This is the front half of the dark shell round the left lower leg of a standing exhibition figure. Heights count from its lower edge, angles from straight ahead, positive toward the outside. A 30 mm steel tube runs inside; at the lower edge its axis lies midway across the leg, 23.5 mm behind the front of the leg's surface. It leans forward by 3.5° as it rises and has M3 threads in its front at 74 and 274 mm. The thigh's shell starts 376 mm up, and the rear half meets this one in the plane of the tube's axis. The leg's surface is given: about 42 × 44 mm at the ankle, 80 × 84 at the top. Decorative plates need fixing points at 68° and 368 mm, 54° and 126, -54° and 136, ±60° and 14, 1° and 352, -26° and 357. The tube carries the figure, so this part sees only plates, hands and knocks. Used indoors; 20 a year.

The shell needs posts, bosses and a shaped skin in one piece, and 20 a year don't pay for a mould, so it is sintered from nylon powder. The wall is 3 mm. Two 10 mm posts run from the skin back to the tube and end in saddles cut to its 30 mm diameter, so the screws pull the shell square on the tube without bending the skin. Each post has a 3.4 mm hole with a 3 mm floor under the screw's head, reached from outside through a 6.4 mm bore.

The seven fixing points are bosses 6.5 mm across and 6.5 mm deep, bored 1.7 mm for thread-forming screws; the wall alone would give the screws only 3 mm. The long edges stop 0.25 mm short of the dividing plane, so the two halves close on the tube and not on each other. Both ends stay open. Two 5 mm studs on the skin are trim.

The model, in CadQuery:

```python
"""Shin front left.

Drawn in its place in the figure: z counts from the floor, so the shell's lower edge lies at z = 126. The front looks toward -y, and the outside of the leg toward +x.
"""

import math
from functools import cache
import cadquery as cq

BASE_T = 15
PAD_H = 5
SOLE_Z = PAD_H + BASE_T
WALL = 3
SEAM = 0.25
# z, x0, x1, y0, y1 and fullness
LEG = ((110, 35, 79, 36, 81, 2.2), (150, 36, 78, 35, 79, 2.2), (190, 36, 78, 33, 77, 2.2), (240, 35, 79, 29, 77, 2.2), (290, 33, 83, 24, 79, 2.1), (340, 28, 90, 17, 86, 2.1),
       (390, 23, 97, 10, 92, 2.1), (440, 22, 99, 0, 85, 2.1), (490, 21, 101, -15, 69, 2.1), (540, 18, 103, -32, 60, 2.1), (590, 14, 108, -45, 56, 2.1), (640, 10, 113, -60, 53, 2.1))
SHIN_Z = 126
KNEE_Z = 502
PAD_TOP = 0.25
TAP_PILOT = 1.7
BOSS_D = 6.5
BOSS_DEPTH = 6.5
STUD_D = 5
# angle from the front and height of each plate screw
KNEE_SCREWS = [(1, 478), (-26, 483)]
SHIN_SCREWS = [(68, 494), (54, 252), (-54, 262), (60, 140), (-60, 140)]
STUD_H = 1.8
SHIN_STUDS = ((72, 349), (0, 151))
POST_D = 9
POST_FLOOR = 3
LEG_X = 57
TUBE_D = 30
TUBE_LEAN = 3.5
TUBE_FOOT_Y = 65
STEEL_T = 10
TUBE_FOOT_Z = SOLE_Z + STEEL_T
SHIN_POSTS = (200, 400)


@cache
def row_at(z):
    """x0, x1, y0, y1 and fullness at z, on curves that never overshoot the rows."""
    k = sum(r[0] <= z for r in LEG) - 1
    step = LEG[k + 1][0] - LEG[k][0]
    t = (z - LEG[k][0]) / step

    def rate(i, c):
        return (LEG[i + 1][c] - LEG[i][c]) / (LEG[i + 1][0] - LEG[i][0])

    def slope(i, c):
        p, q = rate(max(i - 1, 0), c), rate(i, c)
        return 2 * p * q / (p + q) if p * q > 0 else 0

    return [(1 - t) ** 2 * ((1 + 2 * t) * LEG[k][c] + t * step * slope(k, c)) + t * t * ((3 - 2 * t) * LEG[k + 1][c] + (t - 1) * step * slope(k + 1, c)) for c in range(1, 6)]


def point(angle, z, off=0):
    """The point of the leg at an angle from its front, or of the surface that lies off outside it."""
    *sides, n = row_at(z)
    below, above = row_at(z - 6), row_at(z + 6)
    x0, x1, y0, y1 = (s + way * off * min(math.hypot(1, (b - a) / 12), 3) for s, a, b, way in zip(sides, below, above, (-1, 1, -1, 1)))
    u, v = math.sin(math.radians(angle)), math.cos(math.radians(angle))
    k = (abs(u) ** n + abs(v) ** n) ** (-1 / n)
    return cq.Vector((x0 + x1 + (x1 - x0) * k * u) / 2, (y0 + y1 - (y1 - y0) * k * v) / 2, z)


def spot(angle, z):
    """The tangent plane of the leg, z outward and y up."""
    along = point(angle + 1, z) - point(angle - 1, z)
    up = point(angle, z + 2) - point(angle, z - 2)
    return cq.Plane(point(angle, z), along, along.cross(up))


def spread(a, b, step):
    count = max(3, math.ceil(abs(b - a) / step))
    return [a + (b - a) * k / count for k in range(count + 1)]


def lofted(z0, z1, off=0, step=16, around=24):
    """The leg as a solid from z0 to z1."""
    wires = []
    for z in spread(z0, z1, step):
        points = [point(173 + 360 * k / around, z, off) for k in range(around)]
        edge = cq.Edge.makeSpline(points, periodic=True, parameters=list(range(around + 1)))
        wires.append(cq.Wire.assembleEdges([edge]))
    return cq.Workplane(obj=cq.Solid.makeLoft(wires))


def peg(plane, d, z0, z1):
    """A cylinder along the normal of a plane."""
    return cq.Workplane(plane).workplane(offset=z0).circle(d / 2).extrude(z1 - z0)


def stud(seat):
    """A small round head that stands on a shell."""
    r = STUD_D / 2
    return (
        cq.Workplane(cq.Plane(seat.origin, seat.xDir, seat.yDir * -1))
        .polyline([(0, -1.5), (r, -1.5), (r, 0.8), (r - 1, STUD_H), (0, STUD_H)])
        .close()
        .revolve(360, (0, 0, 0), (0, 1, 0))
    )


def tube_at(z):
    """The leg tube's section at a height, from the leg's middle plane."""
    lean = math.radians(TUBE_LEAN)
    return cq.Plane((LEG_X, TUBE_FOOT_Y - (z - TUBE_FOOT_Z) * math.tan(lean), z), (1, 0, 0), (0, -math.sin(lean), math.cos(lean)))


def tube_seat(z):
    """Where a post meets the front of the leg tube."""
    section = tube_at(z)
    return cq.Plane(section.toWorldCoords((0, -TUBE_D / 2, 0)), (1, 0, 0), section.yDir * -1)


def make_shin_front_left():
    """The front half of the shin's shell, with saddle posts to the tube and bosses for the plates."""
    z0, z1 = SHIN_Z, KNEE_Z - SEAM
    feet = [tube_seat(z) for z in SHIN_POSTS]
    seats = [spot(a, z) for a, z in KNEE_SCREWS + SHIN_SCREWS]

    inside = lofted(z0 - 1, z1 + 1, -WALL)
    for foot in feet:
        inside = inside.cut(peg(foot, POST_D + 1, -2, 120))
    shin = lofted(z0, z1).cut(inside)

    for seat in seats:
        shin = shin.union(peg(seat, BOSS_D, -BOSS_DEPTH, PAD_TOP))

    shin = shin.cut(peg(tube_at(z0), TUBE_D, -10, z1 - z0 + 10))

    # Clearance and counterbore of the screws that hold the posts down on the tube
    for foot in feet:
        shin = shin.cut(peg(foot, 3 + 0.4, -1, POST_FLOOR)).cut(peg(foot, 2 * (3 + 0.2), POST_FLOOR, 150))

    for seat in seats:
        shin = shin.cut(peg(seat, TAP_PILOT, -BOSS_DEPTH - 1, 1))

    # What lies in front of the seam
    section = tube_at(z0)
    front = (
        cq.Workplane(cq.Plane(section.origin, (1, 0, 0), section.yDir * -1))
        .workplane(offset=SEAM)
        .rect(300, 1000)
        .extrude(200)
    )
    shin = shin.intersect(front)

    for a, z in SHIN_STUDS:
        shin = shin.union(stud(spot(a, z)))
    return shin


result = make_shin_front_left()
```
